On top of a drone's folding propeller, this part holds the upper ends of both blade pivots, which would otherwise stand out from the hub on one side only. Measured from the shaft's axis, the pivots' M4 bolts stand 32 mm to each side and press it onto 10 mm bushes, with spring washers of 16 mm outside diameter round them, and two M3 screws 11 mm to each side hold it to the hub's 16 mm wide block. Each blade pulls outward with 2.4 kN at full speed, half of it here; the propeller works in pesticide spray, and 1,200 of these parts are needed a year.

The two blades pull in opposite directions, so a straight strip from pivot to pivot lets their forces cancel within the part, and the M3 screws only hold it down. That makes it a flat tension link, which a laser cuts from sheet in one pass.

It is 16 mm wide with round ends, to cover the spring washers fully and match the hub below. At 3 mm thick it has 35 mm² left beside each 4.2 mm pivot hole, and 1.2 kN makes 34 MPa there. In 6061-T6 that leaves a wide margin for load that comes and goes with every flight. The screw holes, at 3.4 mm, weaken it less than the pivot holes do. Laser edges can start cracks, so the strips are tumbled. The part is symmetrical, so it can't go on the wrong way round or upset the balance.

The part in CadQuery (millimetres):

```python
"""Hub strap."""

from math import cos, radians, sin
import cadquery as cq

CLEAR = {3: 3.4, 4: 4.5, 6: 6.6}  # ISO 273 medium
HUB_PCD = 22
YOKE_W = 16
PIVOT_R = 32
STRAP_T = 3


def polar(r, angle):
    return r * cos(radians(angle)), r * sin(radians(angle))


HUB_HOLES = [polar(HUB_PCD / 2, 90 * k) for k in range(4)]

strap = (
    cq.Workplane("XY")
    .slot2D(2 * PIVOT_R + YOKE_W, YOKE_W)
    .extrude(STRAP_T)
    .cut(
        cq.Workplane("XY")
        .pushPoints(HUB_HOLES[::2])
        .circle(CLEAR[3] / 2)
        .extrude(STRAP_T)
    )
    .cut(
        cq.Workplane("XY")
        .pushPoints([(-PIVOT_R, 0), (PIVOT_R, 0)])
        .circle(4.2 / 2)
        .extrude(STRAP_T)
    )
)

result = strap
```
